- Carries one wheel of a thrown robot and the slipping clutch that drives it.
- Datum: the bush's inner face, outward positive, mm.
- Bush: bore 8, 0 to 9.5. Lip seal: bore 8, 9.5 to 11.9. Thrust washer: 8.2 × 16, 12.2 to 12.7, on the end face of the 7075-T6 cap that holds bush and seal; that face is a ring from 12.6 to 15.4 across.
- Wheel disc: 3.5 thick, 5.1 hexagon bore, inner face at 13.85, held by an M5 nut 2.5 high at 2 N m.
- Clutch: rings and gear of 6 bore; two plates of 6.05 bore with flats 5.1 apart. The stack is 8.53 long under 415 N, held by a DIN 6799 size 4 clip. The gear spans −7.68 to −4.18.
- The shaft enters from the wheel side; the clutch is built on afterwards. Nothing may pass −11.
- Loads: 0.35 N m; 15 kN inward in an end landing; 1.5 kN radial at 10.75.
- Wet and gritty outside.
- 2,000 a year.

A lip seal and a plain bush both want a hard, smooth, rust-resistant journal. So the shaft is 420 stainless, turned and milled, then hardened and ground to 7.98 mm.

Everything inboard is smaller than the seal, because that end goes in first. A 0.25 × 0.8 mm taper on the journal opens the lip. The step down to the 5.95 mm arbor is the clutch's stop. Flats 5 mm apart drive the two plates, while the gear turns freely on the round.

Outboard, a 15 mm shoulder, 1 mm thick, seats the wheel and takes the end landing: the cap backs the washer only from 12.6 mm outward, and 15 kN over the ring from 12.6 to 15 mm is 288 MPa. The cap's 7075-T6 yields at about 500 MPa, so it holds. The shoulder leaves 0.15 mm of end play each way.

A 5.05 mm hexagon carries the wheel's torque. The nut's roughly 2 kN clamp on the shoulder resists 2 kN × 7.5 mm = 15 N m of tilt; the radial blow gives 1.5 kN × 3.1 mm = 4.7 N m.

The model, in FreeCAD:

```python
"""Wheel shaft. Goes into the cap from outside; the clutch is then built on its arbor, against the end of the journal.
Z points outward from the journal's inner end, which lies at -0.15 from the brief's datum."""

import math
import FreeCAD as App
import Part
from FreeCAD import Vector

CAP_X = 65.5
CAP_NOSE = 11.2
BUSH_FLANGE_T = 1
END_PLAY = 0.15
PLATE_T = 1
THRUST_T = 0.5
SHAFT_X = CAP_X - BUSH_FLANGE_T - END_PLAY  # inner end of the journal
JOURNAL_D, JOURNAL_L = 7.98, CAP_X + CAP_NOSE + THRUST_T + END_PLAY - SHAFT_X
JOURNAL_LEAD = (0.25, 0.8)  # radial and axial; it opens the seal's lip
SHOULDER_D, SHOULDER_T = 15, 1  # the wheel's seat
HEX_AT = JOURNAL_L + SHOULDER_T
MOUNT_T = 3.5
HEX_AF = 5.05
HEX_BLANK_D = 6
RELIEF_D = 3.9
RELIEF_W = 1.5
STUD_D = 5
NUT_H = 2.5
HEX_L = MOUNT_T - RELIEF_W
STUD_END = HEX_AT + MOUNT_T + NUT_H + 0.8  # stands 0.8 out of the nut
COLLAR_T = 1
ARBOR_D = 5.95
ARBOR_AF = 5
DISC_FITTED = 0.865
SHIM_T = 0.3
CLIP_GROOVE_D = 4
CLIP_GROOVE_W = 0.75
CLIP_LAND = 1.2
GEAR_W = 3.5
SPRINGS_END = -COLLAR_T - SHIM_T - 2 * DISC_FITTED  # along the shaft, from SHAFT_X
GEAR_AT = SPRINGS_END - PLATE_T - GEAR_W
CLIP_AT = GEAR_AT - PLATE_T
ARBOR_END = CLIP_AT - CLIP_GROOVE_W - CLIP_LAND
FLATS_END = SPRINGS_END + 0.3

arbor, journal, shoulder, blank, stud = ARBOR_D / 2, JOURNAL_D / 2, SHOULDER_D / 2, HEX_BLANK_D / 2, STUD_D / 2
relief = HEX_AT + HEX_L
points = [(0, ARBOR_END), (arbor - 0.2, ARBOR_END), (arbor, ARBOR_END + 0.2),
          (arbor, CLIP_AT - CLIP_GROOVE_W), (CLIP_GROOVE_D / 2, CLIP_AT - CLIP_GROOVE_W), (CLIP_GROOVE_D / 2, CLIP_AT), (arbor, CLIP_AT),
          (arbor, 0), (journal - JOURNAL_LEAD[0], 0), (journal, JOURNAL_LEAD[1]), (journal, JOURNAL_L),
          (shoulder, JOURNAL_L), (shoulder, HEX_AT), (blank, HEX_AT), (blank, relief - 0.4), (blank - 0.4, relief),
          (RELIEF_D / 2, relief), (RELIEF_D / 2, relief + RELIEF_W), (stud, relief + RELIEF_W), (stud, STUD_END - 0.5), (stud - 0.5, STUD_END), (0, STUD_END)]
profile = Part.Face(Part.makePolygon([Vector(r, 0, z) for r, z in points + points[:1]]))
shaft = profile.revolve(Vector(0, 0, 0), Vector(0, 0, 1), 360)
shaft.rotate(Vector(0, 0, 0), Vector(0, 0, 1), 20)  # the seam falls where the hexagon and the flats are cut away

# hexagon for the wheel disc
hex_r = HEX_AF / 2 / math.cos(math.radians(30))
corners = [Vector(hex_r * math.cos(math.radians(60 * i)), hex_r * math.sin(math.radians(60 * i)), HEX_AT) for i in range(6)]
hexagon = Part.Face(Part.makePolygon(corners + corners[:1])).extrude(Vector(0, 0, HEX_L))
shaft = shaft.cut(Part.makeCylinder(JOURNAL_D, HEX_L, Vector(0, 0, HEX_AT)).cut(hexagon))

for s in (-1, 1):  # flats for the clutch plates
    shaft = shaft.cut(Part.makeBox(2, ARBOR_D, 10, Vector(s * (ARBOR_AF / 2 + 1) - 1, -ARBOR_D / 2, FLATS_END - 10)))

result = shaft.removeSplitter()
Part.show(result)
```
